This gear takes the second step of a servo's reduction and drives the third. The awkward point is a fixed hood below it, 7 mm across, which rises on the gear's own axis to z 1.75. On the hood stands a 3.4 mm boss, up to z 4.2, with a fixed 1.2 mm steel pin; the gear rests on that boss. Zero is the underside of the gear's input teeth.

- Driven by 10 teeth, module 0.3, 25°, shift +0.2 module, 9 mm away; mesh z 0 to 1.5; ratio 5:1.
- Drives 35 teeth, module 0.4, 20°, shift −0.4 module, 9 mm away, z 6.5 to 9.1; ratio 3.5:1.
- A 7 mm pinion turns on that second axis from z 1.95 to 6.5.
- Upper thrust face: z 9.3.

It delivers 54 mN m at stall, at up to 60 °C, greased. 300,000 a year.

A flat compound gear cannot sit here, because the hood fills its centre. I make it a bell: the 50-tooth wheel is the rim, a 1 mm wall rises round a 7.6 mm cavity, and the gear runs on the boss at z 4.2. That leaves 4.9 mm of bore on the pin above, with 0.03 mm of play. The bell is 9.7 mm across outside and clears the neighbouring pinion by about 0.65 mm.

The upper pinion has 10 teeth of module 0.4. At stall they carry 54 / 2 = 27 N, so they are thickened and shifted by +0.4 module. A shroud backs their lower ends and stops 0.45 mm short of the driven wheel.

Acetal is injection moulded with teeth and bore in one core, so they run true. It loses strength when warm, and a stall at 60 °C leaves the upper pinion's teeth no margin. The gate lies in a well in the wheel's underside.

CAD program (CadQuery, mm):

```python
"""Gear 2."""

import cadquery as cq
from math import acos, cos, pi, radians, sin, tan

LEAD_IN = 0.3
DECK_Z = 22.8  # gear deck and upper seam
STAGES = [(0.3, 10, 50, 20), (0.3, 10, 50, 25), (0.4, 10, 35, 20), (0.5, 12, 32, 25)]
TOOTH_FORMS = [(0.4, 0.1, 1, 0.2), (0.2, 0.2, 1.1, 0.15), (0.4, 0.15, 1.05, 0.1), (0.1, -0.2, 0.9, 0.1)]
ROOT_ROOM = 0.25  # in modules, under the tips of the mate
PIN_D = 1.2
PIN_PLAY = 0.03
GEAR_GAP = 0.45  # between gears that pass over each other
GEAR1_FACE, GEAR2_FACE, GEAR3_FACE, OUTPUT_FACE = 1, 1.5, 2.6, 4.1  # in mesh
GEAR1_Z = DECK_Z + 0.3
GEAR2_Z = GEAR1_Z + GEAR1_FACE + GEAR_GAP
GEAR3_Z = GEAR2_Z + GEAR2_FACE + GEAR_GAP
GEAR3_PINION = OUTPUT_FACE + GEAR_GAP
GEAR2_H = GEAR3_Z + GEAR3_PINION + GEAR3_FACE - GEAR2_Z
BELL_D, BELL_SEAT, BELL_T = 7.6, 4.2, 1  # inside of gear 2
SHROUD_D = 5.8
WELL_D = 2.2
WELL_H = 0.5
GEAR2_WELL_R = 5.5


def disc(z, d, x=0.0, y=0.0):
    """A circle at height z."""
    return cq.Workplane("XY", origin=(x, y, z)).circle(d / 2)


def turned(*points):
    """Half a section (radius, z), revolved about z."""
    return cq.Workplane("XZ").polyline(points).close().revolve(360, (0, 0, 0), (0, 1, 0))


def teeth(z, module, count, pressure_angle, shift, thicker, addendum, dedendum, first):
    """An involute spur gear at height z, with a tooth at the angle first, and round roots."""
    angle, pitch = radians(pressure_angle), module * count / 2
    base, tip, root = pitch * cos(angle), pitch + module * (addendum + shift), pitch - module * (dedendum - shift)
    involute = lambda a: tan(a) - a
    half = lambda r: (pi / 2 + 2 * shift * tan(angle) + thicker) / count + involute(angle) - involute(acos(min(base / r, 1)))
    low = max(base, root + 0.35 * module)
    radii = [low + (tip - low) * f for f in (0, 0.12, 0.35, 0.65, 1)]
    at = lambda r, a: (r * cos(a), r * sin(a))
    gear = cq.Workplane("XY", origin=(0, 0, z)).moveTo(*at(low, radians(first) - half(low)))
    for k in range(count):
        a, step = radians(first) + 2 * pi * k / count, 2 * pi / count
        gear = (
            gear.spline([at(r, a - half(r)) for r in radii[1:]], includeCurrent=True)
            .threePointArc(at(tip, a), at(tip, a + half(tip)))
            .spline([at(r, a + half(r)) for r in radii[-2::-1]], includeCurrent=True)
            .threePointArc(at(root, a + step / 2), at(low, a + step - half(low)))
        )
    return gear.close()


def pinion(z, stage, toward):
    """The pinion of a stage, with a tooth toward its wheel."""
    module, count, _, angle = STAGES[stage]
    shift, thicker, addendum, backlash = TOOTH_FORMS[stage]
    return teeth(z, module, count, angle, shift, thicker - backlash / 2, addendum, 1 + ROOT_ROOM, toward)


def wheel(z, stage, toward):
    """The wheel of a stage, with a gap toward its pinion."""
    module, _, count, angle = STAGES[stage]
    shift, thicker, addendum, backlash = TOOTH_FORMS[stage]
    return teeth(z, module, count, angle, -shift, -thicker - backlash / 2, 1, addendum + ROOT_ROOM, toward + 180 / count)


def pin_bore(z0, z1):
    """The running bore of a compound gear, with a lead-in at each end."""
    r = (PIN_D + PIN_PLAY) / 2
    return turned((0, z0), (r + 0.1, z0), (r, z0 + LEAD_IN), (r, z1 - LEAD_IN), (r + 0.1, z1), (0, z1))


r, top = BELL_D / 2, BELL_SEAT + BELL_T
gear = wheel(0, 1, 90).extrude(GEAR2_FACE)
gear = gear.union(
    turned((0, GEAR2_FACE), (r + BELL_T + 0.05, GEAR2_FACE), (r + BELL_T - 0.1, top - 0.5), (r + BELL_T - 0.6, top), (0, top))
)
# A shroud backs the pinion's teeth up to just under gear 3
shroud_top = GEAR2_H - GEAR3_FACE - GEAR_GAP
gear = gear.union(disc(top, SHROUD_D).extrude(shroud_top - top, taper=10))
gear = gear.union(pinion(shroud_top, 2, 90).extrude(GEAR2_H - shroud_top))
gear = gear.cut(turned((0, 0), (r + 0.05, 0), (r - 0.05, BELL_SEAT - 0.3), (r - 0.35, BELL_SEAT), (0, BELL_SEAT)))
gear = gear.cut(pin_bore(BELL_SEAT, GEAR2_H))
gear = gear.cut(disc(0, WELL_D, GEAR2_WELL_R).extrude(WELL_H, taper=20))

result = gear
```
